A water cannon's tilting elbow takes 115 L/s from a joint on the tilt axis and sends it out through the nozzle; 10 bar, tested at 24.

Datum: where jet line and tilt axis cross at right angles. The joint's face is 16.7 mm right; a liner 105.1 mm across enters 30 mm. A tie shaft along the axis pulls 20 kN toward the left and turns with 110 N·m. Its 62 mm flange seats 100 mm right: pilot 20 × 3 mm, four M8 and two 6 mm dowels on 46 mm.

The nozzle's spigot enters 158 mm ahead: 99.9 mm across for 17.5 mm, then 96.9 mm to 25.8 mm; six M10 dog screws, 11 mm in. Recoil is 5.4 kN.

The fixed elbow fills 65 mm round the axis from the joint, widens to 73 mm over the last 6 mm before the jet line, and fills 73 mm left of that. A lamp needs two M6 at 8 mm behind, 62 and 100 mm right, 84 mm up; a gauge M12 × 1.5 at 100 ahead, 12 right, 72 up. Sixty yearly.

Water enters beside the jet line and must leave on it, so the passage is an S round the fixed elbow. Only a core makes that well. I sand-cast it in A356, heat treated to T6 for the test pressure, with the core in one piece.

The hollow for the fixed elbow ends 77 mm ahead of the axis, 4 mm clear. Behind it the wall is 8 mm, but 7 mm at the edge of the joint's machined face, and elsewhere mostly 10 mm. The passage is tightest there, about 5,500 mm², so the water runs at 21 m/s.

The far wall thickens to 25 mm under the tie shaft. At test each M8 pulls 5 kN, and the dowels take the torque: 110 / 0.046 = 2.4 kN each. The threaded holes end nearly 6 mm inside the outer face, so they don't leak.

The liner's bore, the tie shaft's pad and the stepped nozzle socket are machined; lamp and gauge stand on cast bosses. These meet the wall sharply and would be better with fillets.

CAD program (build123d, mm):

```python
"""Barrel, the tilting elbow. Its origin is the datum: x runs ahead along the jet, y to the left along the tilt axis, and z up.
LEFT, RIGHT and ASTERN are only names of axes here: they point ahead, behind and to the left. The turret is the fixed elbow."""

import functools
import math
from build123d import *

UP = (0, 0, 1)
ASTERN = (0, 1, 0)
LEFT = (1, 0, 0)
RIGHT = (-1, 0, 0)
PITCH = {3: 0.5, 4: 0.7, 5: 0.8, 6: 1.0, 8: 1.25, 10: 1.5, 12: 1.75, 16: 2.0}  # ISO metric coarse threads
RING_GRIP = 0.02  # a dowel's hole is so much smaller than the dowel
SWIVEL_D = 100
LEAD_IN = 1
SET_DEPTH = 11
SPIGOT_NOSE = 97
DOG_R = 46
JOINT_X = -14
BUSH_RIM = 2.5
BARREL_X = JOINT_X - BUSH_RIM - 0.2
TRUNNION_D = 105
TRUNNION_BORE = 98
TRUNNION_SEAT = 30
ANCHOR_X = -100
ANCHOR_D = 62
ANCHOR_T = 10
ANCHOR_PCD = 46
ANCHOR_PILOT = (20, 3)
BARREL_ROWS = [(-70, -125, -6, -71, 71, 2.2, 0), (15, -125, -6, -71, 71, 2.2, 0), (50, -123, -2, -70, 70, 2.2, 0), (78, -114, 36, -70, 70, 2.4, 0), (102, -98, 57, -68, 68, 2.4, 0),
               (124, -77, 63, -65, 65, 2.2, 0), (144, -65, 63, -64, 64, 2, 0), (162, -63, 63, -63, 63, 2, 0)]
BARREL_ROOM = [(-60, -115, -16, -61, 61, 2.2, 0), (15, -115, -16, -61, 61, 2.2, 0), (50, -113, -14, -60, 60, 2.2, 0), (78, -103, 22, -60, 60, 2.4, 0), (102, -85, 42, -57, 57, 2.4, 0),
               (120, -64, 44, -51, 51, 2.2, 0), (134, -44, 44, -44, 44, 2, 0), (162, -43, 43, -43, 43, 2, 0)]
SWING_R, SWING_FILLET, SWING_WALL, JOINT_FACE_D = 77, 16, 8, 140  # the barrel's hollow for the turret
COLLAR_D, GAUGE_AT, LAMP_POSTS, POST_TOP = 128, (100, -12), [(-8, -100), (-8, -62)], 84
MOUTH_U = 158
STUB_SOCKET = 26
STUB_LAND = 18


def at(point, way=UP, x_dir=None):
    """A place whose z points along way."""
    return Location(Plane(origin=point, z_dir=way, x_dir=x_dir or (ASTERN if abs(Vector(way).normalized().X) > 0.9 else Vector(LEFT) - Vector(way).normalized() * Vector(way).normalized().X)))


def round_about(pcd, count, z=0.0, first=0.0):
    """Places on a bolt circle."""
    return [Rot(Z=first + k * 360 / count) * Pos(pcd / 2, 0, z) for k in range(count)]


def radial(r, z, angles):
    """Places round the z axis that point outward."""
    return [Rot(Z=a) * at((r, 0, z), LEFT) for a in angles]


def within(outer, inner):
    return [a * b for a in outer for b in inner]


def lifted(places, z):
    return within(places, [Pos(Z=z)])


def rounded_wire(points, r=0):
    """A closed polygon of (x, y) or (x, y, corner radius)."""
    corners = []
    for before, here, after in zip(points[-1:] + points, points, points[1:] + points[:1]):
        p, radius = Vector(here[:2]), here[2] if len(here) > 2 else r
        a, b = (Vector(before[:2]) - p).normalized(), (Vector(after[:2]) - p).normalized()
        half = math.radians(a.get_angle(b)) / 2
        corners.append((p + a * (radius / math.tan(half)), p + (a + b).normalized() * (radius / math.sin(half) - radius), p + b * (radius / math.tan(half))) if radius else (p,))
    edges = []
    for here, after in zip(corners, corners[1:] + corners[:1]):
        edges += [Edge.make_three_point_arc(*here)] * (len(here) > 1) if len(here) > 1 else []
        if (after[0] - here[-1]).length > 1e-6:
            edges.append(Edge.make_line(here[-1], after[0]))
    return Wire(edges)


def outline(points, r=0, mode=Mode.ADD):
    """Sketches a polygon with rounded corners."""
    add(Face(rounded_wire(list(points), r)), mode=mode)


def turned(profile, place=Location(), mode=Mode.ADD):
    """Revolves a half section of (radius, z) about the z axis of place."""
    add(Solid.revolve(Plane.XZ * Face(rounded_wire(list(profile))), 360, Axis.Z).moved(place), mode=mode)


def block(x, y, z, r=0, about=Axis.Z, mode=Mode.ADD):
    """A box between the limits (from, to) on each axis; its edges along about are rounded by r."""
    (x0, x1), (y0, y1), (z0, z1) = sorted(x), sorted(y), sorted(z)
    solid = Solid.make_box(x1 - x0, y1 - y0, z1 - z0, Plane(origin=(x0, y0, z0)))
    add(solid.fillet(r, solid.edges().filter_by(about)) if r else solid, mode=mode)


def rod(a, b, d, mode=Mode.ADD):
    """A cylinder from a to b."""
    add(Solid.make_cylinder(d / 2, (Vector(b) - Vector(a)).length, Plane(origin=a, z_dir=Vector(b) - Vector(a))), mode=mode)


def holes(places, d, depth, above=1.0):
    """Drills down the z axis of each place."""
    add([Solid.make_cylinder(d / 2, depth + above, Plane(origin=(0, 0, -depth))).moved(p) for p in places], mode=Mode.SUBTRACT)


def socket(place, d, depth):
    """A bored seat with a lead-in."""
    turned([(0, 0), (d / 2 + LEAD_IN, 0), (d / 2, -LEAD_IN), (d / 2, -depth), (0, -depth)], place, Mode.SUBTRACT)


def tapped(places, m, depth, above=1.0):
    """Blind tapped holes: the thread at its major diameter, and the tap drill two pitches deeper."""
    holes(places, m, depth, above)
    holes(places, round(m - PITCH[m], 1), depth + 2 * PITCH[m], above)


def oval(x, y0, y1, z0, z1, n, mid):
    """The section of an elbow at x: y0 to y1 wide at its parting, z0 to z1 high, with 3 degrees of draft; n is its fullness (2 is an ellipse)."""
    y, half, edges = (y0 + y1) / 2, (y1 - y0) / 2, []
    for high in (z1 - mid, z0 - mid):
        lean = min(0.05 * abs(high), 0.6 * half)
        turns = [k * math.pi / 12 for k in range(13)]
        rise = [abs(math.sin(t)) ** (2 / n) * (0 < k < 12) for k, t in enumerate(turns)]
        points = [Vector(x, y + (half - lean * h * (1 - h)) * math.copysign(abs(math.cos(t)) ** (2 / n), round(math.cos(t), 9)), mid + high * h) for t, h in zip(turns, rise)]
        ways = [Vector(0, -lean, way * high).normalized() * (points[1] - points[0]).length for way in (1, -1)]
        edges.append(Edge.make_spline(points, ways, parameters=list(range(13)), scale=False))
    return Wire(edges)


def flowing(rows, start=0, end=0, count=24):
    """A smooth solid along x through rows (x, y0, y1, z0, z1, n, mid); start and end close it with a dome of that depth."""
    def dome(row, depth):
        x, y0, y1, z0, z1, n, mid = row
        y = (y0 + y1) / 2
        return [(x + depth * (1 - math.sqrt(1 - f * f)), y + (y0 - y) * f, y + (y1 - y) * f, z0 * f, z1 * f, n, mid) for f in (0.12, 0.25, 0.4, 0.55, 0.7, 0.82, 0.92, 0.98, 1)]

    rows = (dome(rows[0], start) if start else rows[:1]) + rows[1:-1] + (dome(rows[-1], -end)[::-1] if end else rows[-1:])
    steps = [math.hypot(b[0] - a[0], max(abs(v - u) for u, v in zip(a[1:5], b[1:5]))) for a, b in zip(rows, rows[1:])]
    rates = [[(v - u) / h for u, v in zip(a, b)] for a, b, h in zip(rows, rows[1:], steps)]
    slopes = [rates[0], *([2 * p * q / (p + q) if p * q > 0 else 0 for p, q in zip(a, b)] for a, b in zip(rates, rates[1:])), rates[-1]]
    sections = []
    for i in range(count):
        s, k = i * sum(steps) / (count - 1), 0
        while k < len(steps) - 1 and s > steps[k]:
            s, k = s - steps[k], k + 1
        t, h = s / steps[k], steps[k]
        sections.append(oval(*((1 + 2 * t) * (1 - t) ** 2 * a + t * (1 - t) ** 2 * h * p + t * t * (3 - 2 * t) * b + t * t * (t - 1) * h * q for a, b, p, q in zip(rows[k], rows[k + 1], slopes[k], slopes[k + 1]))))
    return Solid.make_loft(sections)


STUB = at((0, 0, 0), LEFT)  # in the barrel, with z along the jet
ANCHOR_SCREWS, ANCHOR_DOWELS = round_about(ANCHOR_PCD, 4, ANCHOR_X + ANCHOR_T, 45), round_about(ANCHOR_PCD, 2, ANCHOR_X + ANCHOR_T)
STUB_SET = radial(DOG_R, MOUTH_U - SET_DEPTH, range(0, 360, 60))
DOWEL_D = 6
GAUGE = Pos(*GAUGE_AT, 72)
POSTS = [Pos(u, y, POST_TOP) for u, y in LAMP_POSTS]
TRUNNION_END = BARREL_X - TRUNNION_SEAT


def spigot_socket(mouth, land, depth, screws):
    """The stepped socket for the nozzle's spigot, with the threads of its dog screws."""
    socket(mouth, SWIVEL_D, land)
    socket(mouth * Pos(Z=-land), SPIGOT_NOSE, depth - land)
    holes(screws, 10, 0, 25)


ELBOW_AXIS = at((0, 0, 0), ASTERN, RIGHT)


def swing_room(face, r, corner):
    """What the outlet elbow leaves free for the turret; it opens toward both halves of the mould."""
    with BuildPart() as room:
        for z, draft in ((-100, 2), (0, 0), (100, 2)):
            with BuildSketch(Plane.XY.offset(z)):
                outline([(-120, face - draft), (r + 2 * draft, face - draft, corner), (r + 2 * draft, face + 120), (-120, face + 120)])
        loft(ruled=True)
    return room.part


@functools.cache
def barrel_outside():
    """The outlet elbow as cast, with 3 to 4 mm of stock on its two seats."""
    with BuildPart() as part:
        add(flowing(BARREL_ROWS, start=70))
        turned([(0, -60), (COLLAR_D / 2 + 2, -60), (COLLAR_D / 2 + 2, 0), (0, 0)], ELBOW_AXIS)
        add(swing_room(BARREL_X + 3, SWING_R, SWING_FILLET - 3), mode=Mode.SUBTRACT)
        for post in POSTS:
            turned([(0, 0), (8, 0), (10, -45), (0, -45)], post)
        turned([(0, 0), (13, 0), (14.5, -25), (0, -25)], GAUGE)
    return part.part


@functools.cache
def barrel_core():
    """At its narrowest, round the hollow for the turret, the water has 5500 mm2."""
    with BuildPart() as part:
        add(flowing(BARREL_ROOM, start=60))
        add(swing_room(TRUNNION_END + 2, 62, 8), mode=Mode.SUBTRACT)
        add(swing_room(BARREL_X - SWING_WALL, SWING_R + SWING_WALL, SWING_FILLET + SWING_WALL / 2), mode=Mode.SUBTRACT)
        turned([(0, -60), (TRUNNION_BORE / 2, -60), (TRUNNION_BORE / 2, 20), (0, 20)], ELBOW_AXIS)
        turned([(0, ANCHOR_X + 3), (ANCHOR_D / 2 + 1, ANCHOR_X + 3), (ANCHOR_D / 2 + 8, -125), (0, -125)], ELBOW_AXIS, Mode.SUBTRACT)
        rod((MOUTH_U - STUB_SOCKET + 2, 0, 0), (MOUTH_U + 40, 0, 0), 91)
    return part.part


with BuildPart() as part:
    add(barrel_outside())
    add(barrel_core(), mode=Mode.SUBTRACT)
    joint = ELBOW_AXIS * Pos(Z=BARREL_X)
    holes([joint], JOINT_FACE_D, 0, 10)
    socket(joint, TRUNNION_D, TRUNNION_SEAT)
    anchor = ELBOW_AXIS * Pos(Z=ANCHOR_X)
    holes([anchor], ANCHOR_D + 8, 0, 6)
    holes([anchor], ANCHOR_PILOT[0], ANCHOR_PILOT[1] + 0.5)
    tapped(within([ELBOW_AXIS], lifted(ANCHOR_SCREWS, -ANCHOR_T)), 8, 12)
    holes(within([ELBOW_AXIS], lifted(ANCHOR_DOWELS, -ANCHOR_T)), DOWEL_D - RING_GRIP, 10)
    block((MOUTH_U, MOUTH_U + 20), (-80, 80), (-80, 80), mode=Mode.SUBTRACT)
    spigot_socket(STUB * Pos(Z=MOUTH_U), STUB_LAND, STUB_SOCKET, within([STUB], STUB_SET))
    holes([GAUGE], 12, 34)
    tapped(POSTS, 6, 10)

result = part.part
```
